- Upright vacuum body of a water-cooled oil diffusion pump. Oil vapour condenses on its inside wall and runs down to the boiler.
- Heights are measured down from the inlet joint's seal face.
- Inlet flange: weld socket 115.4 mm in diameter, from 10 to 18 mm.
- Boiler floor: disc 114.3 mm in diameter, closing the bottom at 630 mm. Its lip is 3.15 mm wide.
- Side arm: tube 25 mm outside, square to the barrel, axis at 396 mm. It ends flush with the inside wall.
- Jet stack: lowered in from the inlet; its widest piece is 105.9 mm.
- Cooling coils outside: 114.5 mm in inner diameter.
- Load: 1 bar from outside. Heat: up to 1,755 W at 253 V.
- The rest of the pump weighs 23.2 kg; the whole may weigh 32 kg.
- 200 a year.

The barrel has to hold off 1 bar, let the jet stack through and pass heat to the coils.

I saw it from 114.3 x 3 pipe in 304L, which welds to the flange and floor and stands hot oil. It is 620 mm long with square ends, from the socket's shoulder at 10 mm to the floor at 630 mm.

- **Wall.** A long tube of this section collapses at about 2E/(1-ν²) x (3/114.3)³ = 7.7 MPa, against 0.1 MPa. A 6 mm wall would leave a bore of 102.3 mm, and the 105.9 mm stack would not go in. It would also weigh 10 kg instead of 5.1 and take the pump to 33 kg.
- **Bore.** At 108.3 mm it leaves the stack 1.2 mm all round, so weld seams inside must be dressed flush.
- **Port.** One 25.2 mm hole, through one wall only, takes the arm at 396 mm. A 25 mm hole has no play, and a tube at or over its nominal size won't go in. So the hole is cut 0.2 mm over the measured tube: 25.2 mm, as drawn, is for a true 25.

The part in CadQuery (millimetres):

```python
"""Barrel, drawn inlet end down: z = 0 is the inlet joint's seal face, and z grows toward the boiler."""

import cadquery as cq

INLET_T = 18
SOCKET = 8
BARREL_D = 114.3
PIPE_WALL = 3
BARREL_END = 630
BARREL_BORE = BARREL_D - 2 * PIPE_WALL
BARREL_START = INLET_T - SOCKET
ARM_D = 25
ARM_PLAY = 0.2  # on the diameter, over the measured tube
ARM_Z = 396

arm_bore = (
    cq.Workplane("YZ", origin=(0, 0, ARM_Z))
    .circle((ARM_D + ARM_PLAY) / 2)
    .extrude(BARREL_D)
)

result = (
    cq.Workplane("XY", origin=(0, 0, BARREL_START))
    .circle(BARREL_D / 2)
    .circle(BARREL_BORE / 2)
    .extrude(BARREL_END - BARREL_START)
    .cut(arm_bore)
)
```
